- Hangs the counterpoise, and the weights stacked on it, from one end of a balance beam.
- Datum: the beam's end edge, a hard upward ridge 5 mm long in a slot 5 mm wide. The beam's tip reaches 6.5 mm below it. Inboard of the tip is an open mouth 23 mm wide, centred 14 mm from the edge.
- Counterpoise: an M2.5 thread on the plumb line, from 87 to 93 mm below the edge. The hole ends 95 mm below.
- Weights: slot 4 mm wide, slid in from the side. They rest 68 mm below the edge and stack 35 mm high.
- Load: 12.7 N. It must hang plumb while the beam tilts 6° each way.
- It rubs on the edge at about 200 weighings a day, in dusty air.
- 2,000 a year.

The slotted weights limit the stem's thickness, and the edge demands a hard surface. Both are met by one piece of 16MnCr5 wire, 2.5 mm thick, threaded and bent. It is case-hardened where it rides on the edge; the thread stays soft.

The wire leaves 1.5 mm of play in a 4 mm weight slot and 1.25 mm each side in the beam's slot. Over the edge it bends to a 5 mm centreline radius. One limb drops through the beam's mouth and ends 28 mm below the edge. The other passes outside the tip and returns to the plumb line. That leaves 40 mm of height for the 35 mm stack.

The outer limb stands 14.5 mm off the load's line: 12.7 × 14.5 / 1.53 = 120 MPa in bending.

The stem ends 92 mm below the edge, with 12 mm of M2.5 thread, so 5 mm engages in the counterpoise.

The part in OpenSCAD (millimetres):

```openscad
// Hook.

$fn = 96;

WIRE_D = 2.5;
HOOK_R = 5;
HOOK_SLOPE = 42;
POISE_DROP = 72;
STEM_IN = 20;

// A step downward in a side view, [x, z], leaning outward by the angle.
function down(length, angle) = length * [sin(angle), -cos(angle)];

// From the stem's foot over the end edge, which is the origin.
apex = [0, WIRE_D / 2 - HOOK_R + HOOK_R / cos(HOOK_SLOPE)];
points = [
    [0, -POISE_DROP - STEM_IN],
    [0, -24],
    apex + down(24, HOOK_SLOPE - 90),
    apex,
    apex + down(19, 90 - HOOK_SLOPE),
    [16, -28],
];

// Direction of the leg that starts at point i, as an angle from +x.
function heading(i) =
    let (leg = points[i + 1] - points[i]) atan2(leg[1], leg[0]);

// Stations [point, heading] along the rounded corner at point i.
function bend(i, r, steps) =
    let (
        h0 = heading(i - 1),
        h1 = heading(i),
        side = sign(h1 - h0),
        centre = points[i]
            - down(side * r / cos((h1 - h0) / 2), (h0 + h1) / 2)
    )
    [for (k = [0 : steps])
        let (h = h0 + (h1 - h0) * k / steps)
        [centre + down(side * r, h), h]];

last = len(points) - 1;
path = [
    [points[0], heading(0)],
    for (i = [1 : last - 1]) each bend(i, HOOK_R, $fn / 4),
    [points[last], heading(last - 1)],
];
d = WIRE_D;

// Round wire along stations [point, heading] in the XZ plane.
module wire(path, d) {
    n = $fn;
    rings = len(path);
    skin = [
        for (station = path, j = [0 : n - 1])
            let (
                a = 360 * j / n,
                p = station[0] - down(d / 2 * cos(a), station[1])
            )
            [p[0], d / 2 * sin(a), p[1]]
    ];
    faces = [
        [for (j = [n - 1 : -1 : 0]) j],
        for (k = [0 : rings - 2], j = [0 : n - 1])
            let (next = (j + 1) % n)
            [k * n + next, (k + 1) * n + next, (k + 1) * n + j, k * n + j],
        [for (j = [0 : n - 1]) (rings - 1) * n + j],
    ];
    polyhedron(points = skin, faces = faces, convexity = 4);
}

wire(path, d);
```
